- Carries a robot's wrist and the two motors that drive it. Datum: wrist centre; x toward the elbow, bend axis along y. Sizes in mm.
- Roll hub: face at x 674, pilot 100, twelve M5 on a 131 circle.
- Bend reducer: flange 93 across seats at y 44; body 70; sixteen M4 on 84.
- Opposite: ball bearing 70 x 90 x 10, outer face at y -58.
- The wrist, 100 across, swings 145° each way between them.
- Motors, 60 square and 120 long, lie across at x 225 and 300, on plates 94 across at y 58 and -58. They go in with plugs on; belts run outside the plates to the bend axis.
- Covers at y ±65: round-ended, radius 61 about a line from x 0 to 310, sixteen M4 each.
- A 14 mm cable bundle comes from the hub.
- Bending at the hub up to 1,100 N m; light; IP54; 1,000 a year.

The brief asks for a fork, a motor bay and a tube in one light piece. I cast it in A356 round one core.

Away from the bosses at the bend axis, the prongs stand 106 mm apart, 3 mm clear of the wrist on each side. Behind them the bay is open on both sides through windows 175 x 64 mm, so a 60 mm motor goes in sideways with its plugs. Trays 7 mm deep in both flanks take the motor plates. The belts run just outside them, under the covers, which seal on the trays' flat rims.

From the bay to the hub runs a tube of 116 mm with a 10 mm wall. At the hub, where bending is greatest, its modulus of 81 cm³ gives 1,100 / 81 = 14 MPa. The hollow takes the cables.

The bearing's seat and the reducer's seat are finished in one set-up, since any error between them would strain the bend axis.

CAD program (FreeCAD, mm):

```python
"""Forearm."""

import math
import FreeCAD as App
import Part
from FreeCAD import Vector

FOREARM = 835
DRAFT = 1.2
STOCK = 3
LEAD_IN = 0.5
BEARING_FIT = 0.01  # on a bearing's shaft, as k5; half of it off its seat, as K6
METRIC = {3: dict(pitch=0.5, clear=3.4, head=5.5), 4: dict(pitch=0.7, clear=4.5, head=7), 5: dict(pitch=0.8, clear=5.5, head=8.5)}
NOTCH_D = 3  # zero marks: an axis is at zero when the notches of its two links stand in line
WAYS = {"+X": Vector(1, 0, 0), "+Y": Vector(0, 1, 0), "-Y": Vector(0, -1, 0)}


def frame(origin, x_dir, z_dir):
    return App.Placement(origin, App.Rotation(x_dir, z_dir.cross(x_dir), z_dir, "ZXY"))


def facing(way, x=0, y=0, z=0):
    """A place whose own z points that way."""
    return frame(Vector(x, y, z), Vector(0, 1, 0) if "X" in way else Vector(1, 0, 0), WAYS[way])


def pos(x, y, z=0):
    return App.Placement(Vector(x, y, z), App.Rotation())


def placed(shape, place):
    return shape.transformed(place.toMatrix())


def spaced(count, start=0):
    return [start + k * 360 / count for k in range(count)]


def polar(radius, angle):
    return radius * math.cos(math.radians(angle)), radius * math.sin(math.radians(angle))


def grid(face, points):
    return [face * pos(*point) for point in points]


def ring(face, circle, angles):
    return grid(face, [polar(circle / 2, a) for a in angles])


def corners(x, y):
    return [(x, y), (-x, y), (-x, -y), (x, -y)]


# bolts: size, circle, angles
WRIST_UNIT = dict(flange=93, thick=8, body=70, case_bolts=(4, 84, spaced(16, 11.25)))
WRIST_BEARING = dict(d=90, width=10)
ROLL_SEAT_X = -121
ROLL_HUB_Z, FOREARM_PILOT = 40, 100
FOREARM_BOLTS = (5, 131, spaced(12, 15))  # they stand close to the tube, and are driven with a ball-ended key
FORK_R, FORK_L, FORK_Y, FORK_GAP, FORK_TAIL, TAIL_Y = 61, 310, 65, 53, 364, 62
TUBE_R, TUBE_WALL, COLLAR_R, COLLAR_T = 58, 10, 72, 9
COLLAR_X = FOREARM + ROLL_SEAT_X - ROLL_HUB_Z
BEND_RANGE = 145
TRAY_R, TRAY_Y, BAY_Y, BAY_Z, BAY_WINDOW = 48, 58, 50, 52, 32
WINDOW_PAST = 50  # beyond each motor's axis: a motor goes in with its plugs on
BEND_BELT_TEETH = 114
TWIST_BELT_TEETH = 144
PULLEY_TEETH = 24
BELT_PITCH = 5
BEND_MOTOR_X = (BEND_BELT_TEETH - PULLEY_TEETH) * BELT_PITCH / 2
TWIST_MOTOR_X = (TWIST_BELT_TEETH - PULLEY_TEETH) * BELT_PITCH / 2
BEND_BOSS_R, BEND_BOSS_Y, BEARING_BOSS_Y, BEND_SEAT_Y = 51, 36.5, 42.5, 52
COVER_SCREW_R = 55
COVER_SCREWS = [*[(FORK_L * k / 4, side * COVER_SCREW_R) for side in (1, -1) for k in range(5)],
                *[polar(COVER_SCREW_R, a) for a in (135, 180, 225)],
                *[(FORK_L + x, y) for x, y in [polar(COVER_SCREW_R, a) for a in (-45, 0, 45)]]]
PLATE_SCREWS = corners(8, 38)
NEAR, FAR = facing("-Y", y=-FORK_Y), facing("+Y", y=FORK_Y)
BEND_PAD, TWIST_PAD = facing("+Y", BEND_MOTOR_X, TRAY_Y), facing("-Y", TWIST_MOTOR_X, -TRAY_Y)
COLLAR = facing("+X", COLLAR_X)
ZERO_LUG, ZERO_LUG_SIZE = facing("-Y", COLLAR_X - 27, -COLLAR_R - 0.5), (26, 22)
ZERO_SCREWS = [(0, 5), (0, -5)]
TAIL_SPOTS = [facing(way, FORK_TAIL + 34, side * (TAIL_Y - 0.5), z) for way, side in (("-Y", -1), ("+Y", 1)) for z in (34, -34)]  # threads for a dress pack
FOREARM_CLIP_SCREW = 14  # rubber-lined P-clip: screw from the bundle's middle
BAY_CLIP_HEAD = facing("+Y", FORK_TAIL + 18, BAY_Y + 7, FOREARM_CLIP_SCREW)

# bores below a machined face: face, d, depth
BEND_SEAT = facing("+Y", y=BEND_SEAT_Y - WRIST_UNIT["thick"])
FOREARM_SEATS = dict(
    hub=(COLLAR, FOREARM_PILOT, 6),
    bearing=(facing("-Y", y=-TRAY_Y), WRIST_BEARING["d"] - BEARING_FIT / 2, WRIST_BEARING["width"] + 0.2),
    bend_flange=(facing("+Y", y=TRAY_Y), WRIST_UNIT["flange"] + 0.4, TRAY_Y - BEND_SEAT_Y + WRIST_UNIT["thick"]),
    bend=(BEND_SEAT, WRIST_UNIT["body"], 10))


def tapped(face, bolts, depth, kind="tapped"):
    size, circle, angles = bolts
    return kind, ring(face, circle, angles), size, depth


def passing(face, bolts, depth):
    size, circle, angles = bolts
    return "through", ring(face, circle, angles), METRIC[size]["clear"], depth


def notch(spot, length):
    return "notch", [spot], NOTCH_D, length


# kind, spots, d, depth; kind: through, sunk, notch, tapped, tapped through
FOREARM_HOLES = dict(
    hub=passing(COLLAR, FOREARM_BOLTS, COLLAR_T),
    zero_plate=("tapped", grid(ZERO_LUG, ZERO_SCREWS), 3, 8),
    bend_zero=notch(NEAR * pos(0.5 - FORK_R, 0), FORK_Y - FORK_GAP + 1),
    tail_seats=("sunk", [spot * pos(0, 0, 2) for spot in TAIL_SPOTS], 9, 2),
    tail=("tapped", TAIL_SPOTS, 4, 8),
    clip_head=("sunk", [BAY_CLIP_HEAD * pos(0, 0, 6)], METRIC[5]["head"] + 1, 6),
    clip=("through", [BAY_CLIP_HEAD], METRIC[5]["clear"], 7),
    near_cover=("tapped", grid(NEAR, COVER_SCREWS), 4, 10),
    far_cover=("tapped", grid(FAR, COVER_SCREWS), 4, 10),
    twist_plate=("tapped through", grid(TWIST_PAD, PLATE_SCREWS), 5, 10),
    bend_plate=("tapped through", grid(BEND_PAD, PLATE_SCREWS), 5, 10),
    bend=tapped(BEND_SEAT, WRIST_UNIT["case_bolts"], 8, "tapped through"))


def drill(part, *patterns):
    """Holes into the part. Threads are plain; their core hole goes three pitches deeper."""
    for kind, spots, d, depth in patterns:
        hole = Part.makeCylinder(d / 2, depth + 1 + ("through" in kind), Vector(0, 0, 1), Vector(0, 0, -1))
        part = part.cut([placed(hole, spot) for spot in spots])
        if kind == "tapped":
            pitch = METRIC[d]["pitch"]
            core = Part.makeCylinder((d - pitch) / 2, depth + 1 + 3 * pitch, Vector(0, 0, 1), Vector(0, 0, -1))
            part = part.cut([placed(core, spot) for spot in spots])
    return part


def bore(part, *seats):
    """Seats into the part, each with its lead-in."""
    for face, d, depth in seats:
        r = d / 2
        part = part.cut(spun([(0, STOCK + 1), (r + LEAD_IN, STOCK + 1), (r + LEAD_IN, 0), (r, -LEAD_IN), (r, -depth), (0, -depth)], face))
    return part


def spot_face(part, face, d, height=STOCK + 2):
    """Takes the stock off a round face of the part."""
    return part.cut(placed(Part.makeCylinder(d / 2, height), face))


def face_off(part, face, width, length, height=STOCK + 2):
    """Takes the stock off a flat face of the part."""
    return part.cut(placed(Part.makeBox(width, length, height, Vector(-width / 2, -length / 2, 0)), face))


def blend(part, radius, *points):
    """Rounds the inside corners of the part that lie nearest the points."""
    edges = []
    for point in points:
        vertex = Part.Vertex(*point)
        edges.append(min(part.Edges, key=lambda e: e.distToShape(vertex)[0]))
    return part.makeFillet(radius, edges)


def outline(points, radii, z=0):
    """A polygon whose corners are rounded, each by its own radius."""
    points = [Vector(x, y, z) for x, y in points]
    turns = []
    for k, (point, radius) in enumerate(zip(points, radii)):
        if not radius:
            turns.append([point])
            continue
        before = (points[k - 1] - point).normalize()
        after = (points[(k + 1) % len(points)] - point).normalize()
        half = before.getAngle(after) / 2
        reach = radius / math.tan(half)
        middle = point + (before + after).normalize() * (radius / math.sin(half) - radius)
        turns.append([point + before * reach, middle, point + after * reach])
    edges = []
    for k, turn in enumerate(turns):
        edges.append(Part.LineSegment(turns[k - 1][-1], turn[0]).toShape())
        if len(turn) == 3:
            edges.append(Part.Arc(*turn).toShape())
    return Part.Wire(edges)


def spun(points, at):
    """A body of revolution from (radius, z) points."""
    section = Part.Face(Part.makePolygon([Vector(r, 0, z) for r, z in [*points, points[0]]]))
    return placed(section.revolve(Vector(0, 0, 0), Vector(0, 0, 1), 360), at)


def drafted(low, high, radii, z, height, taper=DRAFT):
    """A rectangle on the parting, drawn out along z with draft."""
    (x0, y0), (x1, y1) = low, high
    wires = []
    for inset, level in ((0, z), (abs(height) * math.tan(math.radians(taper)), z + height)):
        points = [(x0 + inset, y0 + inset), (x1 - inset, y0 + inset), (x1 - inset, y1 - inset), (x0 + inset, y1 - inset)]
        wires.append(outline(points, [r - inset if r else 0 for r in radii], level))
    return Part.makeLoft(wires, True, True)


def stadium(start, end, radius, height, at):
    a, b = Vector(start, -radius, 0), Vector(end, -radius, 0)
    c, d = Vector(end, radius, 0), Vector(start, radius, 0)
    wire = Part.Wire([Part.LineSegment(a, b).toShape(), Part.Arc(b, Vector(end + radius, 0, 0), c).toShape(),
                      Part.LineSegment(c, d).toShape(), Part.Arc(d, Vector(start - radius, 0, 0), a).toShape()])
    return placed(Part.Face(wire).extrude(Vector(0, 0, height)), at)


def plan(y):
    """The drafted width of the casting, on both sides of the parting."""
    top = y - 70 * math.tan(math.radians(DRAFT))
    section = [(y, 0), (top, 70), (-top, 70), (-y, 0), (-top, -70), (top, -70), (y, 0)]
    return Part.Face(Part.makePolygon([Vector(-100, v, w) for v, w in section])).extrude(Vector(600, 0, 0))


def forearm_body():
    tail = stadium(FORK_L - 60, FORK_TAIL, FORK_R - 1, 2 * FORK_Y, facing("-Y", y=FORK_Y))
    tail = tail.common(plan(TAIL_Y + 1)).removeSplitter()
    tail = tail.makeFillet(8, [e for e in tail.Edges if abs(e.CenterOfMass.y) > 50 and abs(e.CenterOfMass.z) > 20])

    # what the wrist sweeps through
    gap_low, gap_high, gap_radii = (-100, -FORK_GAP), (98, FORK_GAP), (0, 44, 44, 0)
    gap = drafted(gap_low, gap_high, gap_radii, 0, 70, -DRAFT).fuse(drafted(gap_low, gap_high, gap_radii, 0, -70, -DRAFT))
    for side in (1, -1):
        along, across = [Vector(x, 0, side * z) for x, z in (polar(1, 180 - BEND_RANGE), polar(1, 270 - BEND_RANGE))]
        gap = gap.fuse(stadium(0, 40, FORK_GAP - 0.2, 260, frame(Vector(0, 0, 0), across, along)))
    gap = gap.removeSplitter()

    forearm = stadium(0, FORK_L, FORK_R, 2 * (FORK_Y + 6), facing("-Y", y=FORK_Y + 6))
    forearm = forearm.common(plan(FORK_Y + STOCK + 1))
    forearm = forearm.cut(gap).removeSplitter()
    forearm = forearm.fuse(tail).removeSplitter()
    forearm = forearm.fuse(spun([(0, STOCK + 1), (TUBE_R - TUBE_WALL, STOCK + 1), (COLLAR_R, STOCK - 1), (COLLAR_R, -COLLAR_T - 2),
                                 (TUBE_R, -COLLAR_T - 3.5), (TUBE_R, FORK_TAIL - COLLAR_X), (0, FORK_TAIL - COLLAR_X)], COLLAR)).removeSplitter()
    for way, y in (("+Y", BEND_BOSS_Y), ("-Y", BEARING_BOSS_Y)):
        boss = spun([(0, y), (30, y), (BEND_BOSS_R, y + 1.8), (BEND_BOSS_R, TRAY_Y), (0, TRAY_Y)], facing(way))
        forearm = forearm.fuse(boss).removeSplitter()
    x, y = ZERO_LUG.Base.x, ZERO_LUG.Base.y
    length, width = ZERO_LUG_SIZE
    for height in (width / 2, -width / 2):
        forearm = forearm.fuse(drafted((x - length / 2, y - 2), (x + length / 2, -50), (3, 3, 0, 0), 0, height))
    forearm = forearm.fuse(drafted((x - length / 2, 26), (x + length / 2, 38), (2, 2, 2, 2), -36, -26))  # a second lug, under the tube
    forearm = forearm.removeSplitter()
    return blend(forearm, 6, *[(FORK_TAIL + 15, 0, side * TUBE_R) for side in (1, -1)])


def forearm_room():
    bay = outline([(106, 0), (182, -BAY_Z), (FORK_TAIL + 36, -BAY_Z), (FORK_TAIL + 36, BAY_Z), (182, BAY_Z)], (10, 40, 36, 36, 40))
    room = placed(Part.Face(bay).extrude(Vector(0, 0, 2 * BAY_Y)), facing("-Y", y=BAY_Y))
    window = [((BEND_MOTOR_X + TWIST_MOTOR_X) / 2 + x, z) for x, z in corners((TWIST_MOTOR_X - BEND_MOTOR_X) / 2 + WINDOW_PAST, BAY_WINDOW)]
    window = Part.Face(outline(window, (14, 14, 14, 14))).extrude(Vector(0, 0, 2 * (TRAY_Y + 2)))
    room = room.fuse(placed(window, facing("-Y", y=TRAY_Y + 2)))
    room = room.fuse(Part.makeCylinder(TUBE_R - TUBE_WALL, COLLAR_X + STOCK + 1 - FORK_TAIL, Vector(FORK_TAIL, 0, 0), Vector(1, 0, 0)))
    for way, side in (("-Y", -1), ("+Y", 1)):
        room = room.fuse(stadium(0, FORK_L, TRAY_R - 2, FORK_Y - TRAY_Y + STOCK, facing(way, y=side * (TRAY_Y + 2))))
    near, far = WRIST_BEARING["d"] / 2 - STOCK, WRIST_UNIT["body"] / 2 - STOCK
    room = room.fuse(spun([(0, -70), (near, -70), (near, 2 - BEARING_BOSS_Y), (far, -32), (far, 47), (43, 47), (43, 70), (0, 70)], facing("+Y")))  # through both ears
    return room.removeSplitter()


forearm = forearm_body().cut(forearm_room())
for face in (NEAR, FAR):
    forearm = face_off(forearm, face, 1000, 200, 8)
    forearm = forearm.cut(stadium(0, FORK_L, TRAY_R, FORK_Y - TRAY_Y + 1, face * pos(0, 0, TRAY_Y - FORK_Y)))
forearm = spot_face(forearm, COLLAR, 2 * COLLAR_R + 10)
forearm = face_off(forearm, ZERO_LUG, ZERO_LUG_SIZE[0] + 6, ZERO_LUG_SIZE[1] + 10)
forearm = forearm.cut(spun([(TUBE_R + 1, -COLLAR_T), (COLLAR_R + 4, -COLLAR_T), (COLLAR_R + 4, -COLLAR_T - 4), (TUBE_R + 1, -COLLAR_T - 4)], COLLAR))
forearm = forearm.removeSplitter()
forearm = bore(forearm, *FOREARM_SEATS.values())
forearm = drill(forearm, *FOREARM_HOLES.values())

result = forearm.removeSplitter()
Part.show(result)
```
